- This plate closes the top of a quadcopter's frame, over the power board. Datum: its centre; x across, y rearward, mm.
- Four arm roots below, axes from (±117, ±160) at 40° to x. Going inward: M3 screws at 48 and 95, 12 to each side. M4 leg screws at 59 and 73, on the axis, are driven from above through the plate.
- M3 frame posts: (±99, -69 and 59), (±92, -28 and 18).
- Camera, M3: (±6, -140). Radar bracket, M3: (±16, -124). Antenna stud, 6.35 mm: (-44, -142).
- M3 threads wanted at (0, -57) and (0, 47), for the shell.
- Battery sockets, 16 x 36, rise through at (±60, -5).
- Fingers must reach plugs, 16 x 18, at (±27, -42 and 32).
- Three leads, up to 2.6 mm thick, rise through to the radar and compass at x = -8, 2 and 10, near y = -100.
- The shell's data port reaches in to x = 101, y = 2 to 16, and must lift past.
- Each root loads the plate with 960 N in its plane.
- Room: 215 x 309, |x| + |y| up to 218.
- Yearly need: 300.

Access shapes this plate as much as strength does. Four openings of 58 x 38 mm let fingers down to the arm plugs, so an arm can be unplugged with the frame closed. Four slots of 28 x 12 mm, along the root axes, pass the key for the leg screws. The battery sockets get 0.3 mm all round, and a shallow notch in one edge lets the data port go by.

What remains between the openings has to carry 960 N from each root. That asks for a strong sheet, so I use 7075, 1.9 mm thick, laser-cut and anodised. The narrowest webs round the battery sockets are still over 7 mm wide.

The two threads for the shell are clinched nuts, in 4.2 mm holes that are drilled in a jig. They must be the hardened stainless kind that is made for stainless sheet: 7075-T6 has about HRB 87, and ordinary steel ones want a sheet below HRB 80. The outline, 206 x 298 mm with slanted corners, leaves a gap to the shell.

The model, in CadQuery:

```python
"""Upper plate."""

from math import atan2, cos, degrees, radians, sin
import cadquery as cq

HALF_WIDTH = 110
PORT_Y = 9
PLATE_T = 1.9
CATCH_POSTS = [(x, y) for x in (99, -99) for y in (-69, 59)]
BELLY_POSTS = [(x, y) for x in (92, -92) for y in (-28, 18)]
CORNERS = [(1, -1), (-1, -1), (1, 1), (-1, 1)]
JOINT_X = 117
JOINT_Y = 160
ARM_SPREAD = 40
ROOT_SCREWS = [(x, y) for x in (-48, -95) for y in (-12, 12)]
STUD_HOLE = 6.6
LEG_SEAT = -66
PACK_X = 60
PACK_Y = -5
SOCKET_SIZE = (16, 36)
SPINE_SCREWS = [(0, PACK_Y - 52), (0, PACK_Y + 52)]
CLINCH_NUT_D = 4.2
BOARD_Y = -5
NOSE_STUB = (-44, -142)
CAMERA_Y = -140
RADAR_Y = -143


def oblong(x0, x1, y0, y1, r):
    return (
        cq.Workplane("XY")
        .box(x1 - x0, y1 - y0, PLATE_T, centered=False)
        .edges("|Z")
        .fillet(r)
        .translate((x0, y0, 0))
    )


def both_sides(points):
    """An outline from its +x half, listed from -y to +y."""
    return [*points, *[(-x, y) for x, y in reversed(points) if x]]


CLEARANCE = {2.5: 2.9, 3: 3.4, 4: 4.5, 5: 5.5}


def bearing_of(corner, spread):
    return degrees(atan2(corner[1] * sin(radians(spread)), corner[0] * cos(radians(spread))))


def root_at(corner):
    """A root's own frame: x outward along its axis, from (±117, ±160)."""
    return cq.Location(
        (corner[0] * JOINT_X, corner[1] * JOINT_Y, 0), (0, 0, bearing_of(corner, ARM_SPREAD))
    )


def root_holes(corner, places):
    return [(root_at(corner) * cq.Location((x, y, 0))).toTuple()[0][:2] for x, y in places]


ALL_ROOT_SCREWS = [at for corner in CORNERS for at in root_holes(corner, ROOT_SCREWS)]
CAMERA_SCREWS = [(-6, CAMERA_Y), (6, CAMERA_Y)]
RADAR_FOOT_SCREWS = [(-16, RADAR_Y + 19), (16, RADAR_Y + 19)]
PLATE_OUTLINE = both_sides([(68, -149), (103, -114), (103, 114), (68, 149)])

small = [*ALL_ROOT_SCREWS, *CATCH_POSTS, *BELLY_POSTS, *CAMERA_SCREWS, *RADAR_FOOT_SCREWS]
w, l = SOCKET_SIZE[0] / 2 + 0.3, SOCKET_SIZE[1] / 2 + 0.3
openings = [oblong(x - w, x + w, PACK_Y - l, PACK_Y + l, 2) for x in (-PACK_X, PACK_X)]
openings += [oblong(x - 29, x + 29, y - 19, y + 19, 6) for x in (-41, 41) for y in (BOARD_Y - 45, BOARD_Y + 45)]  # fingers reach the arms' plugs through these
openings += [oblong(-15, 15, y0, y1, 6) for y0, y1 in ((-112, -76), (-24, 14), (66, 96))]
openings += [oblong(HALF_WIDTH - 10.5, HALF_WIDTH, PORT_Y - 9, PORT_Y + 9, 2)]  # the service port passes as the shell is lifted off
leg_opening = oblong(LEG_SEAT - 16, LEG_SEAT + 12, -6, 6, 5)
openings += [cq.Workplane(obj=leg_opening.val().moved(root_at(corner))) for corner in CORNERS]

result = (
    cq.Workplane("XY")
    .polyline(PLATE_OUTLINE)
    .close()
    .extrude(PLATE_T)
    .edges("|Z")
    .fillet(4)
    .faces(">Z")
    .workplane(origin=(0, 0, 0))
    .pushPoints(small)
    .hole(CLEARANCE[3])
    .pushPoints(SPINE_SCREWS)
    .hole(CLINCH_NUT_D)
    .pushPoints([NOSE_STUB])
    .hole(STUD_HOLE)
)
for opening in openings:
    result = result.cut(opening)
```
